- Closes the terminal box on a servo motor, over a bundle of leads that bend on radii up to 13 mm.
- Datum: middle of the box's seat, which is 48 mm wide and 63.5 mm long and falls toward the rear at 40°; y runs down the slope.
- M3 threads in the box at x = ±19.5, y = 3, 7 mm deep; cap screws with 5.5 mm heads, driven square to the seat.
- A 1 mm gasket, to be squeezed to 0.8 mm. The lid must be earthed to the box.
- The rear wall's rim lies from y = 28.4 to 31.7; inside it the box is open.
- It must not be possible to close it the wrong way round.
- The seat's middle is 33 mm above the box's base; nothing may rise more than 70 mm above that base.
- IP65. 2,000 a year.

The lid has to turn a slope back into a level roof, which makes it a deep, uneven shell, so I die cast it in A380 with 2.6 mm walls.

It is a tray up to 10 mm high over the whole seat, cut off by the level roof in front, with a narrower hood on top for the leads. The hood is 33 mm wide, which just clears the screw heads on the ledges beside it. The roof lies 54 mm above the box's base. M3 x 16 screws pass the ledge and the gap and hold with 5 mm of thread.

Beside each screw a bare land stands 0.8 mm proud. It touches the box, earths the lid and stops the gasket at its squeeze.

A lug at y = -22.3 hangs 3.2 mm below the lid's underside, and so reaches 2.4 mm below the box's seat. If the lid is turned round with its screws over the threads, it moves 6 mm down the slope, and the lug comes to y = 28.3, where almost half its thickness meets the rear wall's rim. The lid then can't close.

The model, in CadQuery:

```python
"""Box lid. z = 0 is the lid's underside, 0.8 mm above the box's seat; x and y are as in the brief."""

import math
import cadquery as cq

CLEAR = {2.5: 2.9, 3: 3.4, 4: 4.5, 5: 5.5, 6: 6.6}  # ISO 273 medium clearance holes
GASKET_GAP = 0.8
DRAFT, CORE_DRAFT, CAST_R = 1, 1.5, 1
LAND_PLAY = 0.3
BODY_FRONT = -27
BODY_REAR = 22.5
BODY_H = 53
SPLIT, SPLIT_L = 40, 63.5  # slope and length of the lid's seat
LID_TOP, LID_BEVEL, LID_LEAN = 54, 10, 3
LID_W, LEDGE_H, HOOD_W, HOOD_R = 48, 10, 33, 2
LID_SCREWS, LID_SCREW_Y = 39, 3
LID_WALL, LID_BOSS_D = 2.6, 9
LID_LAND = (4, 4.6)  # a bare land beside each screw, which earths the lid to the box
LUG_W, LUG_T, LUG_Y, LUG_OUT = 12, 2.4, -22.3, 3.2  # hangs inside the front wall; turned round, the lid stands on it


def polar(radius, angle):
    return radius * math.cos(math.radians(angle)), radius * math.sin(math.radians(angle))


def rounded_rect(width, height, radius):
    return cq.Sketch().rect(width, height).vertices().fillet(radius)


SPLIT_FACE = cq.Plane(
    origin=(0, BODY_FRONT + polar(SPLIT_L / 2, -SPLIT)[0], BODY_H + polar(SPLIT_L / 2, -SPLIT)[1]),
    xDir=(1, 0, 0),
    normal=(0, *polar(1, 90 - SPLIT)),
)
LID_SEAT = cq.Workplane(SPLIT_FACE).workplane(offset=GASKET_GAP).plane
LID_HOLES = [(side * LID_SCREWS / 2, LID_SCREW_Y) for side in (1, -1)]


def lid_side(inset):
    """The lid's outline from the side, as (along its seat, above it), drawn in by a wall's thickness."""
    top, rear, bevel = LID_TOP - inset, BODY_REAR - inset, LID_BEVEL - 0.6 * inset
    corners = [(BODY_FRONT - BODY_H, top), (rear - LID_LEAN - bevel, top), (rear - LID_LEAN, top - bevel), (rear + 1, 0)]
    return [LID_SEAT.toLocalCoords(cq.Vector(0, y, z)).toTuple()[1:] for y, z in corners]


def lid_roof(inset):
    """The side outline as a block wider than the lid, with both ends of the bevel rounded."""
    return (
        cq.Workplane("YZ", origin=(-LID_W, 0, 0))
        .polyline(lid_side(inset))
        .close()
        .extrude(2 * LID_W)
        .edges("|X")
        .edges(">>Z or >>Z[-2]")
        .fillet(3 - inset / 2)
    )


def lid_body(inset):
    """A wide, low tray and a narrow hood, under one roof."""
    length, roof = SPLIT_L - 2 * inset, lid_roof(inset)
    hood = (
        cq.Workplane("XY")
        .rect(HOOD_W - 2 * inset, 2 * length)
        .extrude(BODY_H, taper=CORE_DRAFT)
        .intersect(roof)
        .edges()
        .filter(lambda e: e.Center().z > 0.1 and abs(e.Center().x) > 1)
        .fillet(HOOD_R - inset / 3)
        .intersect(cq.Workplane("XY").box(LID_W, length - 2, BODY_H, centered=(True, True, False)))
    )
    return (
        cq.Workplane("XY")
        .placeSketch(rounded_rect(LID_W - 2 * inset, length, 2))
        .extrude(LEDGE_H - inset, taper=2 * DRAFT)
        .intersect(roof)
        .union(hood)
    )


def lid_lands():
    length, width = LID_LAND
    return (
        cq.Workplane("XY")
        .pushPoints([(x + math.copysign(length / 2 + LAND_PLAY, x), y) for x, y in LID_HOLES])
        .rect(length, width)
        .extrude(-GASKET_GAP)
    )


def box_lid_casting():
    lug = (
        cq.Workplane("XY", origin=(0, LUG_Y, -LUG_OUT))
        .placeSketch(rounded_rect(LUG_W, LUG_T, CAST_R))
        .extrude(LUG_OUT + LEDGE_H, taper=-3 * DRAFT)
        .intersect(lid_roof(LID_WALL / 2))
    )
    bosses = (
        cq.Workplane("XY")
        .pushPoints([(x + math.copysign(LID_BOSS_D / 2, x), y) for x, y in LID_HOLES])
        .slot2D(2 * LID_BOSS_D, LID_BOSS_D)
        .extrude(LEDGE_H, taper=-2 * DRAFT)
    )
    room = lid_body(LID_WALL).cut(bosses)
    return lid_body(0).cut(room).union(lug).union(lid_lands())


lid = (
    box_lid_casting()
    .copyWorkplane(cq.Workplane("XY", origin=(0, 0, LEDGE_H)))
    .pushPoints(LID_HOLES)
    .hole(CLEAR[3], LEDGE_H + GASKET_GAP)
)

result = lid
```
